This is the inner sheet of a stator tooth. Eighteen teeth, 20 degrees apart, form the core of a small motor. Sizes count from the motor's axis.
- Stacked sheets must hold together as a tooth before winding.
- Inside runs a rotor 35.9 mm across, with at least 0.3 mm of air. Its 20 magnets are 4.7 mm wide and put about 1.0 T into the gap, at up to 1,105 Hz.
- The 18 seams are laser welded at the outside. The core is then ground to its finished 49.98 mm, which takes 0.3 mm a side and cleans up the welds.
- A coil goes round the tooth. Its first layer is seven wires at 0.58 mm pitch, between two 0.125 mm film legs.
- Neighbouring teeth must align at the seams. Teeth are closed in arcs of three that move at 30 degrees to the seam.
- 1,980,000 sheets a year.

Flux that alternates at 1,105 Hz calls for thin, low-loss steel, so the sheet is 0.35 mm M270-35A. Nearly two million a year go through a progressive die, which also joins them. Two pegs of 0.9 mm are half sheared 0.2 mm deep and press into the sheet below.

The bore is 36.6 mm, for 0.35 mm of air. The tooth is 2.7 mm wide and carries 4.7 × 1.0 / 2.7 = 1.7 T. Half of that flux turns into the yoke, which is 1.54 mm deep at the seam once ground: 1.5 T. Between tip and yoke the slot is 4.35 mm long, as seven wires and two films need 4.31.

One seam has a shallow tongue and the other its groove, 0.8 mm wide and just under 0.2 high. Their flanks lie 27 degrees from the seam, so an arc that closes at 30 degrees slides in without catching.

The die stamps the back 25.29 mm from the axis, which leaves the 0.3 mm that grinding takes off. Stamped at the finished 24.99 mm, the core would end up at 49.38 mm, 0.6 mm undersize. The two end sheets of a tooth leave the same die, and their designer is asked for the same 25.29 mm.

CAD program (FreeCAD, mm):

```python
"""Stator lamination."""

import math
import FreeCAD as App
import Part
from FreeCAD import Vector

BAND_D = 49.98
GRIND_STOCK = 0.3  # a side, which cleans up the welds
TEETH = 18
TOOTH_PITCH = 360 / TEETH
SHEET = 0.35
STATOR_BORE = 36.6
TOOTH_W = 2.7
TIP_X, YOKE_X, SLOT_R = 18.8, 23.15, 23.45  # back of the tooth tip, face of the yoke, floor of the slot
SLOT_MOUTH = 1.0
TONGUE_R, TONGUE_W, TONGUE_H = 24.25, 0.8, 0.2  # tongue and groove in the seam, flat enough to close along the radius
DIE_R = 0.2  # corners of the stamping
LOCK_X, LOCK_D, LOCK_H, LOCK_GRIP = (19.5, 24.0), 0.9, 0.2, 0.015  # half-sheared pegs, which the die presses into the sheet below
FILM = 0.125
SLOT_CORNER = 2 * FILM


def polar(r, angle):
    return r * math.cos(math.radians(angle)), r * math.sin(math.radians(angle))


def turned(point, angle):
    p = App.Rotation(Vector(0, 0, 1), angle).multVec(Vector(*point, 0))
    return p.x, p.y


def on_circle(r, y):
    return math.sqrt(r * r - y * y), y


def tooth_corners(back=BAND_D / 2 + GRIND_STOCK):
    """The sheet's corners (x, y, radius), anticlockwise, with its back as stamped. The back and the face of the tooth are arcs about the motor's axis."""
    half = TOOTH_PITCH / 2
    mouth = turned(on_circle(STATOR_BORE / 2, -SLOT_MOUTH / 2), half)
    tip = (TIP_X, mouth[1] + (TIP_X - mouth[0]) * math.tan(math.radians(half)))
    flank = [(*polar(SLOT_R, half), 0), (YOKE_X, math.sqrt(SLOT_R**2 - YOKE_X**2), 0), (YOKE_X, TOOTH_W / 2, SLOT_CORNER),
             (TIP_X, TOOTH_W / 2, SLOT_CORNER), (*tip, DIE_R), (*mouth, 0)]
    vee = [(TONGUE_R + TONGUE_W / 2, 0, 0), (TONGUE_R, TONGUE_H, DIE_R), (TONGUE_R - TONGUE_W / 2, 0, 0)]
    seam = lambda a: [(*polar(back, a), 0), *[(*turned((x, y), a), r) for x, y, r in vee]]
    return seam(half) + flank + [(x, -y, r) for x, y, r in flank[::-1]] + seam(-half)[::-1]


def tooth_section(corners):
    points = [Vector(x, y, 0) for x, y, r in corners]
    n = len(points) // 2
    face = Part.Arc(points[n - 1], Vector(STATOR_BORE / 2, 0, 0), points[n]).toShape()
    back = Part.Arc(points[-1], Vector(BAND_D / 2 + GRIND_STOCK, 0, 0), points[0]).toShape()
    return Part.Face(Part.Wire([*Part.makePolygon(points[:n]).Edges, face, *Part.makePolygon(points[n:]).Edges, back]))


corners = tooth_corners()
sheet = tooth_section(corners).extrude(Vector(0, 0, SHEET))
for radius in (SLOT_CORNER, DIE_R):
    middles = [Vector(x, y, SHEET / 2) for x, y, r in corners if r == radius]
    edges = [e for e in sheet.Edges if any(e.CenterOfMass.distanceToPoint(m) < 1e-4 for m in middles)]
    sheet = sheet.makeFillet(radius, edges)

holes = [Part.makeCylinder(LOCK_D / 2, LOCK_H, Vector(x, 0, SHEET - LOCK_H)) for x in LOCK_X]
pegs = [Part.makeCylinder((LOCK_D + LOCK_GRIP) / 2, LOCK_H, Vector(x, 0, -LOCK_H)) for x in LOCK_X]
sheet = sheet.cut(holes).multiFuse(pegs)

result = sheet.removeSplitter()
Part.show(result)
```
